A stabilised camera head hangs under a drone on four soft dampers. Between the dampers and the head's housing we need a connecting piece.

All positions are from the head's vertical axis. The dampers come down from above with M3 studs, 8 mm long, at (±38, ±22) mm, and their nuts go on from below. The housing lies underneath, 54 mm square, with M3 threads at (±22.5, ±22.5) in its top face. Cables pass 54 mm to the left and right of the axis and mustn't be touched.

The head weighs about 0.4 kg, and a hard landing triples its weight. The piece must be stiff beside the dampers, so that they alone set the spring rate. It is sheltered but not dry. Quantity: 200 a year.

Everything here bolts to one flat plane, so the part is a plate: 2.5 mm phenolic laminate, routed with its eight holes in one setting.

It measures 90 × 58 mm with 6 mm corners. That leaves 7 mm from the damper holes' centres to the ends and 6.5 mm from the centres of the housing's holes to the long edges. It stays 9 mm short of the cables on each side. The dampers stand 11 mm outside the housing's edge, so their nuts can be held from below. All holes are 3.4 mm for M3.

In a hard landing the head pulls with 12 N, 6 N at each end. The arm from the housing's screws to the dampers is 15.5 mm: 93 N mm on a section modulus of 53 mm³ through the housing's holes, or 1.7 MPa. At that stress the plate hardly bends, and the dampers do the springing.

CAD program (CadQuery, mm):

```python
"""Gimbal plate."""

import cadquery as cq

CLEAR = {2: 2.4, 2.5: 2.9, 3: 3.4, 4: 4.5, 5: 5.5}
PLATE_T = 2.5
HOUSING_W = 54
HOUSING_SQUARE = 45
DAMPER_AT = (38, 22)


def four(x, y, about=(0, 0)):
    return [(about[0] + i * x, about[1] + j * y) for i in (1, -1) for j in (1, -1)]


result = (
    cq.Workplane("XY")
    .rect(2 * (DAMPER_AT[0] + 7), 2 * (HOUSING_W / 2 + 2))
    .extrude(PLATE_T)
    .edges("|Z")
    .fillet(6)
    .faces(">Z")
    .workplane(origin=(0, 0, PLATE_T))
    .pushPoints(four(*DAMPER_AT) + four(HOUSING_SQUARE / 2, HOUSING_SQUARE / 2))
    .hole(CLEAR[3])
)
```
